This cover closes the battery compartment under a 3.8 kg floor robot and may scrape over door sills. Positions are from the robot's centre, x to the left and y forward; depths are measured inward from the flat underside.

- Opening, 10 mm deep: 170.4 mm wide from y = 54.3 to 101, narrowing to 130.4 mm at y = 111 to 132.2 (its front edge is at y = 125.2 in the middle), with a 44 mm round caster recess centred at (0, 131.5).
- Underside: flat within 108 mm of the centre, then curving up at 112 mm radius. The side brush's funnel cuts into the hatch's right front corner: it is 27 mm across and 11.8 mm deep at (-109, 97), and widens to 59 mm round (-101, 89).
- Four ST2.9 screws at (±28.2, 118.6) and (±77.7, 65), on chassis bosses 5.7 mm deep.
- Two charging pads, 19 × 23 mm, at (±49.7, 117.3), face 2.2 mm deep. Their loose feet, 9.5 mm deep, must be held down. Dock contacts must find the pads.
- A 0.42 kg battery rests on it through two foam pads at (±35, 78.8), which end 1.5 mm deep when free. Its plug, 25 × 7 mm, lies at (0, 103.5) and ends 2.6 mm deep; the cradle round the plug, 28 × 10 mm, ends 8.8 mm deep.
- A rating label, 115 × 30 mm, must not rub off.
- A finger opens it at the rear edge, in the middle, from a notch in the chassis 19 mm wide and 6 mm deep. 60,000 a year.

The hatch has to continue the underside without a step, so its 2 mm skin follows the flat, the curve and the brush's funnel. It is moulded in PC-ABS, and the mould parts along the inner edge of that curved skin.

The inner face lies 2 mm deep, so it squeezes the battery's foam by 0.5 mm and stops rattles. The screws sit in wells 4.2 mm deep, where a sill cannot reach their heads; 1.5 mm of plastic remains under each.

Behind each charging pad and on its inner side the skin dips in a flared funnel. Below it a frame reaches to 0.05 mm above the pad's feet and traps them, so the pads need no screws. At the front, where the dock's contacts come in, the skin has already curved away, and a frame with an upright edge would stand 2.3 mm proud of it as a step that can catch them. So the edge slopes up there from the skin to the frame's face, over 1.8 mm in the middle of each pad, and the slope follows the frame round its corners.

The label lies in a recess 0.4 mm deep. A recess no larger than the label would leave it no play, so this one is 0.3 mm larger all round.

At the rear edge a 1.6 mm thick lip shuts the finger's notch off from the battery. Only 0.2 mm in from the skin's edge, it would leave a fingertip nothing to hook under, so it stands 2.7 mm in and the skin overhangs it. There a lip 7 mm deep would let dirt from the notch pass under and round it to the battery, so it reaches 9.5 mm deep, and at each end a 1.5 mm wall of the same depth runs back to 0.2 mm from the skin's edge. The two walls stand 20 mm apart, just outside the notch.

Along the caster recess the skin alone would leave a gap 8 mm high over the opening's floor, which lets the caster's hair and dust in to the battery's plug. So a 1.5 mm wall runs along the recess, from the skin to 9.5 mm deep. Its ends stop 0.4 mm short of the opening's front edge, which clears the rounded edge of the floor. Over the middle 14 mm it reaches only 8.5 mm deep, 0.3 mm clear of the plug's cradle. Along the recess the mould parts at this wall's tip.

The part in FreeCAD (millimetres):

```python
"""Battery hatch. The origin lies on the robot's centre line; x points left, y forward and z down to the floor. The flat underside is at z = 86, so a depth d lies at z = 86 - d."""

import math
import FreeCAD as App
import Part
from FreeCAD import Vector

DRAFT = 0.6
RIB = 2.0
THIN = 1.5
CLEAR = 3.2
BASE_Z = 86
FLAT_R, DISH_R = 108, 112  # the underside is flat to FLAT_R, then curves away to the rim
HATCH = [(85, 54.5, 10), (85, 101, 20), (65, 111, 3), (65, 132, 6), (36, 132, 3), (33, 125, 1.5)]
HATCH_SCREWS, HATCH_SEAT, HATCH_SINK_D = [(28.2, 118.6), (77.7, 65)], 81.8, 7.5
LABEL = (-57.5, 57.5, 62.5, 92.5, 4)
FINGER_NOTCH = (-9.5, 9.5, 43, 60, 4)
TRAY_Z = 76
TIP_Z = TRAY_Z + 0.5  # the walls against dirt end just over the opening's floor
PAD_AT, PAD_W, PAD_L, PAD_R, PAD_Z = (49.7, 117.3), 19, 23, 4, 83.8
PAD_T = 0.5
CASTER_Y = 131.5
CASTER_WELL_D = 44
BRUSH_AT = (-109, 97)
BRUSH_HUB_D = 24
FUNNEL_AT, FUNNEL_R, FUNNEL_Z = (-101, 89), 29.5, 74.2
SLOPE = math.tan(math.radians(DRAFT))


def polar(r, angle, centre=(0, 0)):
    return centre[0] + r * math.cos(math.radians(angle)), centre[1] + r * math.sin(math.radians(angle))


def both(*spots):
    """The spots on the left, then on the right."""
    return [(side * x, y) for side in (1, -1) for x, y in spots]


def whole(half):
    """The corners of a symmetric outline, from those of its left half."""
    return [*half, *[(-c[0], *c[1:]) for c in reversed(half)]]


def outline(corners, z, grow=0):
    """The wire at z of an anticlockwise polygon whose corners are (x, y, radius), grown outwards."""
    points, ends, edges = [Vector(c[0], c[1], z) for c in corners], [], []
    for k, (corner, p) in enumerate(zip(corners, points)):
        back = (points[k - 1] - p).normalize()
        ahead = (points[(k + 1) % len(points)] - p).normalize()
        half = back.getAngle(ahead) / 2
        middle = (back + ahead).normalize()
        by = grow if ahead.cross(back).z > 0 else -grow  # an inner corner's radius shrinks as the outline grows
        radius = corner[2] + by if corner[2] else 0
        tip = p - middle * (by / math.sin(half))
        crown = tip + middle * (radius * (1 / math.sin(half) - 1)) if radius else None
        reach = radius / math.tan(half)
        ends.append((tip + back * reach, crown, tip + ahead * reach))
    for before, (start, crown, end) in zip(ends[-1:] + ends, ends):
        edges.append(Part.LineSegment(before[2], start).toShape())
        if crown is not None:
            edges.append(Part.Arc(start, crown, end).toShape())
    return Part.Wire(edges)


def rect(x0, x1, y0, y1, r=0):
    return [(x0, y0, r), (x1, y0, r), (x1, y1, r), (x0, y1, r)]


def around(at, w, h, r=0):
    return rect(at[0] - w / 2, at[0] + w / 2, at[1] - h / 2, at[1] + h / 2, r)


def disc(d, placement):
    wire = Part.Wire(Part.makeCircle(d / 2))
    wire.Placement = placement
    return wire


def prism(corners, z0, z1, grow=0, draft=DRAFT):
    """The outline at z0, which narrows by the draft on its way to z1."""
    foot = outline(corners, z0, grow)
    if not draft:
        return Part.Face(foot).extrude(Vector(0, 0, z1 - z0))
    tip = outline(corners, z1, grow - abs(z1 - z0) * math.tan(math.radians(draft)))
    return Part.makeLoft([foot, tip], True, True)


def boss(spots, d, z0, z1):
    """Drafted round bosses from their root at z0 up to their tip at z1, where they are d across.
    Cut away, they are pockets from their mouth at z0 to their floor at z1."""
    h = z0 - z1
    return [Part.makeCone(d / 2, d / 2 + SLOPE * h, h, Vector(x, y, z1)) for x, y in spots]


def dish(depth):
    """All that lies behind the underside, from a depth below it."""
    knee = (FLAT_R, BASE_Z - DISH_R)
    crown, middle, end = (Vector(x, 0, z) for x, z in (polar(DISH_R - depth, a, knee) for a in (90, 69, 48)))
    lines = Part.makePolygon([end, Vector(end.x, 0, 0), Vector(0, 0, 0), Vector(0, 0, crown.z), crown])
    profile = Part.Wire(lines.Edges + [Part.Arc(crown, middle, end).toShape()])
    form = Part.Face(profile).revolve(Vector(0, 0, 0), Vector(0, 0, 1), 360)
    form.rotate(Vector(0, 0, 0), Vector(0, 0, 1), -100)
    return form


def underside(depth):
    """The dish with the shallow funnel round the side brush."""
    r, way = math.hypot(*FUNNEL_AT), math.degrees(math.atan2(FUNNEL_AT[1], FUNNEL_AT[0]))
    tilt = math.degrees(math.asin((r - FLAT_R) / DISH_R))
    turn = App.Rotation(Vector(0, 0, 1), way)
    mouth_z = polar(DISH_R, 90 - tilt)[1] + BASE_Z - DISH_R + 0.5 - depth
    mouth = App.Placement(Vector(*FUNNEL_AT, mouth_z), turn * App.Rotation(Vector(0, 1, 0), tilt))
    floor = App.Placement(Vector(*BRUSH_AT, FUNNEL_Z - depth), turn)
    funnel = Part.makeLoft([disc(BRUSH_HUB_D + 3 + 0.5 * depth, floor), disc(2 * FUNNEL_R + 0.5 * depth, mouth)], True, True)
    return dish(depth).cut(funnel)


plan, screws = whole(HATCH), both(*HATCH_SCREWS)
hatch = underside(0).cut(underside(RIB))

backing = boss(screws, HATCH_SINK_D + 3, BASE_Z, HATCH_SEAT - THIN)
for at in both(PAD_AT):
    backing.append(prism(around(at, PAD_W, PAD_L, PAD_R), BASE_Z, PAD_Z - 2.2, 7.5))
hatch = hatch.fuse(backing[0].multiFuse(backing[1:]).common(underside(RIB / 2)))

for at in both(PAD_AT):  # a level frame round each charging pad, which holds down its feet
    window = around(at, PAD_W, PAD_L, PAD_R)
    hatch = hatch.cut(prism(window, BASE_Z + 0.5, PAD_Z - 0.4, 7, 52))
    frame = prism(window, PAD_Z - 0.4, TRAY_Z + PAD_T + 0.05, 2.9)
    hatch = hatch.fuse(frame.common(dish(RIB / 2)))
    # where the skin curves away, the frame's edge slopes up from it and lets the dock's contacts pass
    edge = prism(window, PAD_Z - 4.4, PAD_Z - 0.4, 4, 40)
    hatch = hatch.fuse(edge.cut(dish(THIN)))
    hatch = hatch.cut(prism(window, TRAY_Z, BASE_Z, 0.4))

rear = HATCH[0][1] + 0.3
# lip for the finger, which hooks under the skin behind it
hatch = hatch.fuse(prism(rect(FINGER_NOTCH[0] - 2, FINGER_NOTCH[1] + 2, rear + 2.5, rear + 4.1), BASE_Z - 1, TIP_Z))
for x, _ in both((FINGER_NOTCH[1] + 1.25, 0)):  # walls at the lip's ends
    hatch = hatch.fuse(prism(around((x, rear + 1.5), THIN, 3), BASE_Z - 1, TIP_Z))

# wall along the caster recess, lower over the cradle of the battery's plug
wall = boss([(0, CASTER_Y)], CASTER_WELL_D + 0.2 + 2 * THIN, BASE_Z, TIP_Z)[0]
wall = wall.common(prism(rect(-30, 30, 100, HATCH[-1][1] - 0.2), BASE_Z, TRAY_Z))
wall = wall.cut(prism(rect(-7, 7, 99, 112), TRAY_Z, TIP_Z + 1))
hatch = hatch.fuse(wall.common(dish(RIB / 2)))

hatch = hatch.common(prism(plan, TRAY_Z, BASE_Z + 1))
hatch = hatch.cut(boss([(0, CASTER_Y)], CASTER_WELL_D + 0.2, BASE_Z, TRAY_Z)[0])
hatch = hatch.cut(prism(rect(*LABEL), BASE_Z, BASE_Z - 0.4, 0.3, draft=0))
hatch = hatch.cut(boss([(0, (LABEL[2] + LABEL[3]) / 2)], 3, BASE_Z, BASE_Z - 0.8)[0])
for seat in boss(screws, HATCH_SINK_D, BASE_Z, HATCH_SEAT):
    hatch = hatch.cut(seat)
for x, y in screws:
    hatch = hatch.cut(Part.makeCylinder(CLEAR / 2, HATCH_SEAT - TRAY_Z, Vector(x, y, TRAY_Z)))

result = hatch.removeSplitter()
Part.show(result)
```
